It closes a drone's battery case for good; children must not reach the cell. Datum: the case's rim at the tail end, on the centreline; x forward, y left, z up, in mm.

The case is of ABS, 59.9 long and 21.0 wide, with 0.9 walls and front corners bevelled 1.5 × 1.0. The bay's roof comes down to z 1.1. A spring latch in it, 3.0 wide, dips to z 0. Its flat runs from x 17.8 to 18.3, and its sides rise at 30° toward the tail and 60° toward the front. It should let go at a pull of about 5 N.

Inside, the cell's top is at z −4.7 and may swell by 1.2. A circuit board has its top at z −2.1, on 1.2 pegs at x 52.9, y ±7.6, which end at z −1.1; nothing else holds it down. Its sockets stand in open notches of the front wall, 7.8 wide at y −4.6 and 7.9 at y 4.4. A charging lamp is at x 55.9, y 6.6. 300,000 a year.

A lid that never opens can be welded, so I mould it in ABS for an ultrasonic weld on the rim. A flat joint would not hold reliably, so the underside has a ridge that melts to make this weld, 0.25 mm high and 0.5 mm wide, along the middle of the rim and broken at the notches. The lid is a plate of 0.9 mm, which leaves at least 0.2 mm under the bay's roof, and its front edge is bevelled to slip under the latch.

The latch dips as deep as the plate is thick. A plain cut would open the case, so the plate is thickened underneath and the groove stays blind, with 0.9 mm of floor. It is 4.0 mm wide for the 3.0 mm latch and follows its slopes.

The underside does the remaining work. A lip 0.6 mm deep fits inside the case. Two tubes slip over the pegs and hold the board down, which saves screws. Tongues close the notches down to the level of the board's top. Two ribs end 1.2 mm over the cell, to keep it down without stopping it from swelling. The lamp shines through a 1.5 mm hole.

The model, in CadQuery:

```python
"""Battery lid, drawn where it sits in the drone: the brief's datum lies at (-37.3, 0, 24.4)."""

from math import radians, tan
import cadquery as cq

DEEP_DRAFT = 0.6
PLAY = 0.1
PEG_D = 1.2
LATCH_X = -19.0
LATCH_NOSE_HALF = 1.5
LATCH_DEPTH = 0.9
LATCH_LAND, LATCH_HOLD, LATCH_LEAD = 0.5, 60.0, 30.0  # its nose: flat, and the slopes that hold and that lead in
BATTERY_X = (-37.3, 22.6)
BATTERY_HALF = 10.5
BATTERY_Z = (10.8, 25.3)
CASE_WALL, CASE_LEAD_IN = 0.9, 1.0
CASE_RIM, CASE_FLOOR = BATTERY_Z[1] - CASE_WALL, BATTERY_Z[0] + CASE_WALL
CELL_SIZE = (49.0, 18.0, 8.0)
CELL_Z = CASE_FLOOR
CELL_SWELL = 1.2
LID_RIBS = (-30.0, -7.0)
CHARGE_Z = 21.5
CHARGE_PEGS = [(15.6, 7.6)]
CHARGE_LAMP = (18.6, 6.6)
SOCKET_Y = -4.6
SOCKET_SIZE = (5.4, 7.4, 4.0)
USB_Y = 4.4
USB_SIZE = (5.0, 7.5, 2.5)
BOARD_T = 0.8
RIDGE_W, RIDGE_TIP, RIDGE_H = 0.5, 0.05, 0.25  # the weld's energy director: width at foot and tip, height


def both(points):
    """Points of the left side, and their twins on the right."""
    return [(x, side * y) for x, y in points for side in (1, -1)]


def closed(half):
    """An anticlockwise outline from its left half."""
    return [*[(x, -y) for x, y in half], *reversed(half)]


def inset(outline, by):
    """The anticlockwise outline with every side moved inward."""
    corners = []
    for a, b, c in zip(outline[-1:] + outline[:-1], outline, outline[1:] + outline[:1]):
        n1 = cq.Vector(a[1] - b[1], b[0] - a[0]).normalized()
        n2 = cq.Vector(b[1] - c[1], c[0] - b[0]).normalized()
        shift = (n1 + n2) * (by / (1 + n1.dot(n2)))
        corners.append((b[0] + shift.x, b[1] + shift.y))
    return corners


def latch_nose(top):
    """The latch's nose as (x, z), from its flat up to a height."""
    low, back = BATTERY_Z[1] - LATCH_DEPTH, LATCH_X - LATCH_LAND
    return [
        (back - (top - low) / tan(radians(LATCH_LEAD)), top),
        (back, low),
        (LATCH_X, low),
        (LATCH_X + (top - low) / tan(radians(LATCH_HOLD)), top),
    ]


def battery_plan(by=0.0):
    """The case from above; its front corners are bevelled, to find the bay."""
    half = [
        (BATTERY_X[0], BATTERY_HALF),
        (BATTERY_X[1] - 1.5 * CASE_LEAD_IN, BATTERY_HALF),
        (BATTERY_X[1], BATTERY_HALF - CASE_LEAD_IN),
    ]
    return inset(closed(half), by)


def port_notches(x1, depth, more=0.0):
    """Blocks in the port notches, from the rim down."""
    x0 = BATTERY_X[1] - CASE_WALL - 0.3
    blocks = cq.Workplane(origin=(0, 0, CASE_RIM))
    for y, size in ((SOCKET_Y, SOCKET_SIZE), (USB_Y, USB_SIZE)):
        blocks = blocks.moveTo((x0 + x1) / 2, y).rect(x1 - x0, size[1] + 2 * more)
    return blocks.extrude(-depth)


def ridge_side(foot, tip):
    """The body within one flank of the ridge, given the flank's insets at foot and tip."""
    low, high = [
        cq.Sketch().polygon([*outline, outline[0]]).vertices().fillet(0.3).reset()
        for outline in (battery_plan(foot), battery_plan(tip))
    ]
    return (
        cq.Workplane(origin=(0, 0, CASE_RIM))
        .placeSketch(low, high.moved(cq.Location(cq.Vector(0, 0, -RIDGE_H))))
        .loft(ruled=True)
    )


top, front, reach = BATTERY_Z[1], BATTERY_X[1], LATCH_NOSE_HALF + 0.5
groove = [(x + PLAY / 2, z) for x, z in latch_nose(top)[2:]]
groove += [(x - 3 * PLAY, z) for x, z in latch_nose(top)[:2]]
rim = cq.Workplane(origin=(0, 0, CASE_RIM))

lid = (
    rim.polyline(battery_plan()).close().extrude(CASE_WALL)
    .edges("|Z").fillet(0.8)
    .faces(">Z").chamfer(0.3)
)
lid = lid.cut(
    cq.Workplane("XZ")
    .polyline([(front - 1.5 * CASE_LEAD_IN, top), (front, top), (front, top - 0.6)])
    .close()
    .extrude(BATTERY_HALF, both=True)
)

# Lip, tongues that close the notches, tubes that hold the board down, ribs over the cell
lip = (
    rim.polyline(battery_plan(CASE_WALL + PLAY)).close().extrude(-0.6)
    .edges("|Z").fillet(0.3)
    .cut(rim.polyline(battery_plan(2 * CASE_WALL + PLAY)).close().extrude(-0.6))
)
tongues = port_notches(front, CASE_RIM - CHARGE_Z - BOARD_T - PLAY)
tubes = rim.pushPoints(both(CHARGE_PEGS)).circle(PEG_D / 2 + 1).extrude(-(CASE_RIM - CHARGE_Z - BOARD_T))
peg_holes = (
    cq.Workplane(origin=(0, 0, CASE_RIM - 0.3))
    .pushPoints(both(CHARGE_PEGS))
    .circle((PEG_D + 0.1) / 2)
    .extrude(-3)
)
ribs = (
    cq.Workplane(cq.Plane((0, 0, CASE_RIM), (1, 0, 0), (0, 0, -1)))
    .pushPoints([(x, 0) for x in LID_RIBS])
    .rect(1.2, 12)
    .extrude(CASE_RIM - CELL_Z - CELL_SIZE[2] - CELL_SWELL, taper=DEEP_DRAFT)
)
lid = lid.union(lip).union(tongues).union(tubes).cut(peg_holes).union(ribs)

# Ridge along the middle of the rim, broken at the notches; drawn as moulded, it melts to make the weld
ridge = (
    ridge_side((CASE_WALL - RIDGE_W) / 2, (CASE_WALL - RIDGE_TIP) / 2)
    .cut(ridge_side((CASE_WALL + RIDGE_W) / 2, (CASE_WALL + RIDGE_TIP) / 2))
    .cut(port_notches(front + 1, 2 * RIDGE_H, more=0.2))
)
lid = lid.union(ridge)

# Blind groove for the latch, and the hole over the charging lamp
groove_floor = (
    rim.moveTo((groove[2][0] + groove[1][0]) / 2, 0)
    .rect(groove[1][0] - groove[2][0] + 2 * CASE_WALL, 2 * (reach + CASE_WALL))
    .extrude(-LATCH_DEPTH)
)
lid = (
    lid.union(groove_floor)
    .cut(cq.Workplane("XZ").polyline(groove).close().extrude(reach, both=True))
    .cut(rim.moveTo(*CHARGE_LAMP).circle(1.5 / 2).extrude(CASE_WALL))
)

result = lid
```
